This plate closes a laser scan head from below and locates its optics. Datum: objective axis at the underside; x right, y rear, z up; mm.
1. Housing: x −135 to 195, y ±92.5; everything above stands at z 16.
2. Objective: neck 103.9, from below, shoulder at z 0.
3. Scanner block: M6 (±53, ±48); 5 mm pins (−56, 30), (50, −62).
4. Rear wall: M6 at x −101, 62, 157, y 82.5; 5 mm pins (−70, 81.5), (140, 81.5). Front cover: M4, same x, y −81.5. Cords, 2 mm, at y ±89.
5. Hung below: M4 (±98, ±43), (±48, −74); M5 (±114, −53), (±114, 69).
6. Air union: M16 × 1, flange 21 × 2, flush, (85.1, −66.5). Lead plugs, 12 mm: (±114, −30), (0, 80).
7. Cooling tube, 8 mm, bends 16: rises at (−100, ±60), runs via (25, ±60), (69, ±16), (150, ±16) and a half circle, below the block's seat. Right of the block it cools the collimator column, which the rear wall carries, through a soft thermal pad, 120 × 76 × 1, squeezed to 0.8 and centred at (131, 31.5).
8. IP54; 200 a year.

The plate must locate, cool and seal at once, so it is milled from 6061, which conducts heat well.

The tube lies in a round-bottomed groove, 8.4 mm wide and open upward, so it drops in already bent and is bonded. Its top stays 0.5 mm below the face, and the scanner block seats on metal. That leaves 7.5 mm under the groove and 3.8 mm between groove and objective bore.

The bore is 104 mm with a 1 mm lead-in from below. Screws for the walls and block come from below in counterbores deep enough for a sealing washer under each head. Hung parts get blind threads, so no water enters by them. The pin holes are 8 mm deep and blind, 0.02 mm under size for a press fit. Two grooves, 2.6 × 1.6 mm, hold the cords. A 24 mm spot face, 2 mm deep, sinks the air union's flange.

The model, in CadQuery:

```python
"""Base plate. The cooled exit plate, and the datum of the whole head."""

import math
import cadquery as cq


def grid(xs, ys):
    return [(x, y) for x in xs for y in ys]


def both(size, middle=0):
    return (middle - size, middle + size)


def polar(radius, angle):
    return (radius * math.cos(math.radians(angle)), radius * math.sin(math.radians(angle)))


PITCH = {2: 0.4, 2.5: 0.45, 3: 0.5, 4: 0.7, 5: 0.8, 6: 1, 8: 1.25}
TAP_DRILL = {2: 1.6, 2.5: 2.05, 3: 2.5, 4: 3.3, 5: 4.2, 6: 5, 8: 6.8}
CLEARANCE = {2: 2.4, 2.5: 2.9, 3: 3.4, 4: 4.5, 5: 5.5, 6: 6.6, 8: 9}
COUNTERBORE = {2: 4.3, 2.5: 5, 3: 6, 4: 8, 5: 9.5, 6: 11, 8: 14.5}
DRILL_POINT = 140
PRESS = 0.02
WASHER_T = 1
WIDTH = 330
DEPTH = 185
LEFT = -135
RIGHT = LEFT + WIDTH
FRONT = -DEPTH / 2
REAR = DEPTH / 2
BASE_T = 16
WALL_SCREW_X = (-101, 62, 157)
FRONT_SCREWS, REAR_SCREWS = grid(WALL_SCREW_X, [FRONT + 11]), grid(WALL_SCREW_X, [REAR - 10])
WALL_PINS = grid((-70, 140), [REAR - 11])
CORD_GROOVE = (2.6, 1.6)
BASE_CORDS = (REAR - 3.5, FRONT + 3.5)
SPARE_HOLES = grid(both(48), [-74])  # M4, for a fume guard
FLANGE_SCREWS = grid(both(98), both(43))
PURGE_ANGLE = -38
PURGE_R = 108
PURGE_AT = polar(PURGE_R, PURGE_ANGLE)
PURGE_SPOT = (24, 2)
BARREL_NECK = 104
TEACH_SCREWS = grid([114], (-53, 69))
POINTER_LEAD_AT = (114, -30)
BLOCK_SCREWS, BLOCK_PINS = grid(both(53), both(48)), [(-56, 30), (50, -62)]
TUBE_D = 8
TUBE_BEND = 16
BED_PLAY = 0.4
LOOP_R, LOOP_KNEE, LOOP_TIP = 60, 25, 150
RISER_X = -100
TUBE_SINK = 0.5
LOOP_Z = BASE_T - TUBE_SINK - TUBE_D / 2
FITTING_THREAD = 16
BASE_HOLE = 12
BASE_LEAD_Y = 80


def hole(spots, d, depth):
    """A through hole, or one with a flat floor."""
    return cq.Workplane("XY").pushPoints(spots).circle(d / 2).extrude(depth)


def blind(d, depth, drill, drill_depth):
    """A hole that ends in the drill's point."""
    point = drill / 2 / math.tan(math.radians(DRILL_POINT / 2))
    return (
        cq.Workplane("XZ")
        .polyline([
            (0, 0),
            (d / 2, 0),
            (d / 2, depth),
            (drill / 2, depth),
            (drill / 2, drill_depth),
            (0, drill_depth + point),
        ])
        .close()
        .revolve(360, (0, 0), (0, 1))
    )


def tapped(spots, m, reach):
    """A blind thread for a screw that goes in by reach."""
    tool = blind(m, reach + 2 * PITCH[m], TAP_DRILL[m], reach + 4 * PITCH[m]).val()
    return cq.Workplane("XY").pushPoints(spots).eachpoint(lambda loc: tool.moved(loc))


def pilot(d):
    return round(d) - 0.15


def reamed(spots, d, depth):
    tool = blind(d, depth, pilot(d), depth + 1).rotate((0, 0, 0), (1, 0, 0), 180).val()
    return (
        cq.Workplane("XY", origin=(0, 0, BASE_T))
        .pushPoints(spots)
        .eachpoint(lambda loc: tool.moved(loc))
    )


def counterbored(spots, m, sink, through):
    return hole(spots, CLEARANCE[m], through).union(hole(spots, COUNTERBORE[m], sink))


def loop_path():
    """In the base plate: past the objective, under the column and back."""
    slant = LOOP_R - TUBE_BEND
    t = TUBE_BEND * math.tan(math.radians(45 / 2))  # from a corner to the end of its bend
    c = t * math.cos(math.radians(45))
    return (
        cq.Workplane("XY", origin=(0, 0, LOOP_Z))
        .moveTo(RISER_X, -LOOP_R)
        .lineTo(LOOP_KNEE - t, -LOOP_R)
        .tangentArcPoint((LOOP_KNEE + c, -LOOP_R + c), relative=False)
        .lineTo(LOOP_KNEE + slant - c, -TUBE_BEND - c)
        .tangentArcPoint((LOOP_KNEE + slant + t, -TUBE_BEND), relative=False)
        .lineTo(LOOP_TIP, -TUBE_BEND)
        .threePointArc((LOOP_TIP + TUBE_BEND, 0), (LOOP_TIP, TUBE_BEND))
        .lineTo(LOOP_KNEE + slant + t, TUBE_BEND)
        .tangentArcPoint((LOOP_KNEE + slant - c, TUBE_BEND + c), relative=False)
        .lineTo(LOOP_KNEE + c, LOOP_R - c)
        .tangentArcPoint((LOOP_KNEE - t, LOOP_R), relative=False)
        .lineTo(RISER_X, LOOP_R)
    )


def tube_bed(path):
    """The round-bottomed groove along a flat path, open toward the top. Thermal epoxy fills its play."""
    r, play = TUBE_D / 2, BED_PLAY / 2
    return (
        cq.Workplane("YZ", origin=(RISER_X, -LOOP_R, LOOP_Z))
        .moveTo(-play - r, TUBE_D)
        .lineTo(-play - r, 0)
        .tangentArcPoint((-play, -r), relative=False)
        .lineTo(play, -r)
        .tangentArcPoint((play + r, 0), relative=False)
        .lineTo(play + r, TUBE_D)
        .close()
        .sweep(path)
    )


def bed_end(y):
    """The half-round end of the groove, beyond the start of its path."""
    r, play = TUBE_D / 2, BED_PLAY / 2
    s = r * math.sin(math.radians(45))
    bottom = (
        cq.Workplane("YZ", origin=(RISER_X, y, LOOP_Z))
        .moveTo(-play - r, 0)
        .threePointArc((-play - s, -s), (-play, -r))
        .lineTo(play, -r)
        .threePointArc((play + s, -s), (play + r, 0))
        .close()
        .revolve(90, (0, 0), (1, 0))
    )
    top = (
        cq.Workplane("XY", origin=(RISER_X, y, LOOP_Z))
        .moveTo(0, -play - r)
        .threePointArc((-s, -play - s), (-r, -play))
        .lineTo(-r, play)
        .threePointArc((-s, play + s), (0, play + r))
        .close()
        .extrude(TUBE_D)
    )
    return bottom.union(top)


POINTER_LEADS = grid(both(POINTER_LEAD_AT[0]), [POINTER_LEAD_AT[1]])

plate = (
    cq.Workplane("XY", origin=(LEFT, FRONT, 0))
    .box(WIDTH, DEPTH, BASE_T, centered=False)
    .cut(hole([(0, 0)], BARREL_NECK, BASE_T))
    .faces("<Z")
    .edges("%CIRCLE")
    .chamfer(1)
)

plate = plate.cut(tube_bed(loop_path()))
for y in both(LOOP_R):  # the bed's rounded ends
    plate = plate.cut(bed_end(y))

plate = plate.cut(
    cq.Workplane("XY", origin=(0, 0, BASE_T))
    .pushPoints(grid([(LEFT + RIGHT) / 2], BASE_CORDS))
    .rect(WIDTH, CORD_GROOVE[0])
    .extrude(-CORD_GROOVE[1])
)

plate = (
    plate
    .cut(hole(POINTER_LEADS + [(0, BASE_LEAD_Y)], BASE_HOLE, BASE_T))
    .cut(counterbored(FRONT_SCREWS, 4, 5 + WASHER_T, BASE_T))
    .cut(counterbored(REAR_SCREWS + BLOCK_SCREWS, 6, 7 + WASHER_T, BASE_T))
    .cut(tapped(FLANGE_SCREWS + SPARE_HOLES, 4, 9))
    .cut(tapped([(side * x, y) for side in (-1, 1) for x, y in TEACH_SCREWS], 5, 8))
    .cut(reamed(WALL_PINS + BLOCK_PINS, 5 - PRESS, 8))
    .cut(hole([PURGE_AT], FITTING_THREAD, BASE_T))
    .cut(hole([PURGE_AT], *PURGE_SPOT))
)

result = plate
```
